- Job: steady the turning joint of a desktop robot arm, where a hub sits on a servo's shaft.
- Heights are from the servo's face, on the shaft axis.
- The hub is glass-filled nylon, 16.5 mm across, from 2.1 to 5.0 mm. A 29 mm square plate turns with it, its underside at 5.0 mm.
- The fixed seat is a 22.0 mm bore with its ledge at 2.0 mm and its rim at 4.5 mm.
- Tightening the hub's screw must never clamp the turning plate.
- Worst load: a 0.53 N m overturning moment, with the plate pressing down near the rim.
- Motion: ±135° at up to 300°/s, dry, with no greasing by the owner.
- 6,000 a year.

A dry, slow bearing against glass-filled nylon calls for acetal. One moulded ring serves as both journal and thrust face. Its bore is moulded at 16.8 mm, 0.3 mm over the hub, with a chamfer to lead it in. The outside is 22.09 mm, a light press in the 22 mm seat. The press closes the bore by up to 0.1 mm, so the hub keeps at least 0.2 mm of play.

The ring is 2.85 mm high, so its top stands at 4.85 mm, 0.15 mm below the turning plate. The hub screw therefore pulls on the shaft alone. Under an overturning moment the shaft tilts about 0.8° before the plate touches down. From then on the ring carries up to 0.53 / 0.0105 = 50 N. That tilt is the price of a joint that cannot bind.

A flat on the rim, 10.5 mm from the axis, leaves room for the gate's stub, which would otherwise spoil the press fit.

The model, in CadQuery:

```python
"""Supporter B spacer. Plain bearing: the hub (horn) runs in its bore, and the turning plate (joint base) comes down on its face as the arm's moment tilts the shaft.
z = 0 is the ring's foot, on the ledge 2.0 mm above the servo's face; SERVO_HALF and HORN_FACE count from the servo's middle."""

import cadquery as cq

LEAD_IN = 0.3  # chamfer at the bore's upper mouth
PRESS = 0.09  # interference on the diameter, which holds the ring in its seat
SERVO_HALF = 13.0
HORN_D = 16.5
HORN_FACE = 18.0
SUPPORT_BORE, SUPPORT_LEDGE = 22.0, 2.0
RING_PLAY, RING_FLAT = 0.3, 10.5  # the bearing ring's clearance on the horn before it is pressed in, and its flat, which leaves room for the gate's stub
RING_END_PLAY = 0.15  # under the joint base, so that the horn screw can't clamp it to the ring

height = HORN_FACE - SERVO_HALF - SUPPORT_LEDGE - RING_END_PLAY
bore = HORN_D + RING_PLAY

result = (
    cq.Workplane("XY")
    .circle((SUPPORT_BORE + PRESS) / 2)
    .extrude(height)
    .faces(">Z")
    .workplane()
    .moveTo(RING_FLAT + 1, 0)
    .rect(2, SUPPORT_BORE)
    .cutThruAll()
    .faces(">Z")
    .workplane(origin=(0, 0, height))
    .cskHole(bore, bore + 2 * LEAD_IN, 90)
)
```
